A micrometer stem must be locked in its lug without pinching the spindle that runs inside it. This screw does that from the side.
- Hole: M3 × 0.5, 6 mm deep. Its axis is tangent to the stem's Ø9.5 bore. The hole starts at the lug's flank, 6.5 mm from the stem's middle plane.
- Stem: a flat 4.4 mm from its axis, 2 mm long, tilted 30 degrees to the screw's axis. A wall closes the flat's front end.
- The stem is pushed rearward with 20 N and twisted either way with up to 0.22 N m.
- A mounting plate may lie close to the flank, so nothing may stand out.
- Tightened by key to 0.3 N m. Dry air, -20 to 80 °C; 500 a year.

A screw pointing straight at the stem would press the guide bore in. This one passes along the stem's edge and wedges with the side of its point. The flat is tilted 30 degrees, so a 60 degree point lies along it in a line. The line reaches to both sides of the flat's middle, so a twist either way drives the flat harder against it. The flat's front wall meets the point and takes the rearward push.

The point is 2 mm long and ends 0.7 mm across. About 2.5 mm of thread remains behind it. The screw is 4.5 mm long in all and sits 0.8 mm below the flank when tight. A 1.5 mm hexagon socket needs no head.

It is turned from 420 stainless, broached and hardened, so the point does not flatten under the line contact.

The part in CadQuery (millimetres):

```python
"""Stem screw."""

from math import cos, radians, sin, tan
import cadquery as cq

screw_thread = 3
drill_point = 140
edge = 0.2  # broken edges
clamp_len = 4.5
clamp_key = 1.5
clamp_tip_d = 0.7
clamp_slope = 30
clamp_cone_len = (screw_thread - clamp_tip_d) / 2 / tan(radians(clamp_slope))
clamp_outline = [
    (0, screw_thread - 2 * edge), (edge, screw_thread), (clamp_len - clamp_cone_len, screw_thread), (clamp_len, clamp_tip_d)]


def turn(outline):
    """Revolves an outline about the x axis."""
    points = [(outline[0][0], 0), *[(x, d / 2) for x, d in outline], (outline[-1][0], 0)]
    return cq.Workplane("XY").polyline(points).close().revolve(360, (0, 0, 0), (1, 0, 0))


def hole(d, depth, point):
    """A hole of full diameter to its depth, ending in the drill's point."""
    tip = depth + d / 2 / tan(radians(point / 2))
    return (
        cq.Workplane("XY")
        .polyline([(0, 0), (tip, 0), (depth, d / 2), (0, d / 2)])
        .close()
        .revolve(360, (0, 0, 0), (1, 0, 0))
    )


def hex_socket(body, key):
    """A socket from x = 0, as deep as it is wide, over its drilled hole."""
    corner = key / 2 / cos(radians(30))
    corners = [(corner * cos(radians(a)), corner * sin(radians(a))) for a in range(0, 360, 60)]
    hexagon = cq.Workplane("YZ").polyline(corners).close().extrude(key)
    return body.cut(hole(key, key + 2 * edge, drill_point)).cut(hexagon)


result = hex_socket(turn(clamp_outline), clamp_key)
```
